A hardened, ground rod of 11.95 mm moves 25 mm up and down at 72 rpm in dry helium near room temperature, and must be guided for 10,000 hours without oil, with 26 N pushing it sideways. The same part serves at two places, 600 pieces a year, each a 16 mm bore in aluminium. Taking the mouth of that bore as datum, at the lower place it opens into a recess 20 mm across and 6 mm deep, of which a rod seal needs 3.9 mm and wants a flat wall to rest on; at the upper place the mouth faces down, the bore is at least 16 mm deep, and a 3 mm cross pin, 5 mm in from the mouth and with its tip 6.9 mm from the rod's axis, is there to stop the part from dropping out.

No oil is allowed, so the bush is PEEK in a PTFE-filled bearing grade, which runs dry on hard steel. At mid-stroke, where the sideways push is greatest, the rod touches it over 18 mm, and the pressure is only 26 N / (12 × 18 mm²) = 0.12 MPa. That matters over 43 million strokes out and back, or 2,160 km.

The outside is 16.06 mm and is pressed into the 16 mm bore. This closes the inside as well, so I bore it to 12.06 mm and expect about 12 mm once it is in place, 0.05 mm more than the rod. Bored at 12 mm from the start, it would grip. Turning both diameters in one chucking keeps them concentric.

A collar of 19.8 × 2 mm stops the bush at the bore's mouth. At the lower place it is also the flat wall for the rod seal, and leaves the seal 4 mm.

The pin enters a blind seat of 3.1 mm, which leaves almost 0.9 mm of wall before the rod. Every bush has the seat, so either one fits either place.

CAD program (CadQuery, mm):

```python
"""Guide bush."""

import cadquery as cq

SLIP = 0.1
EDGE = 0.5
BUSH_FIT = 0.06
SEAL_ROOM_D = 20
ROD_D = 12
BUSH_D = 16
BUSH_L = 16
BUSH_COLLAR = 2
BUSH_PIN, BUSH_PIN_Z, BUSH_PIN_R = (3, 8), 5, 6.9  # the cross pin that stops the bush at the upper place from dropping out

part = (
    cq.Workplane("XY", origin=(0, 0, -BUSH_COLLAR))
    .circle((SEAL_ROOM_D - 2 * SLIP) / 2)
    .extrude(BUSH_COLLAR)
    .faces(">Z")
    .workplane()
    .circle((BUSH_D + BUSH_FIT) / 2)
    .extrude(BUSH_L)
    .faces(">Z")
    .edges()
    .chamfer(EDGE)
    .faces(">Z")
    .workplane()
    .hole(ROD_D + BUSH_FIT)  # closes to size when pressed in
)

pin_hole = (
    cq.Workplane("YZ", origin=(BUSH_PIN_R, 0, BUSH_PIN_Z))
    .circle((BUSH_PIN[0] + SLIP) / 2)
    .extrude(BUSH_D - BUSH_PIN_R)
)

result = part.cut(pin_hole)
```
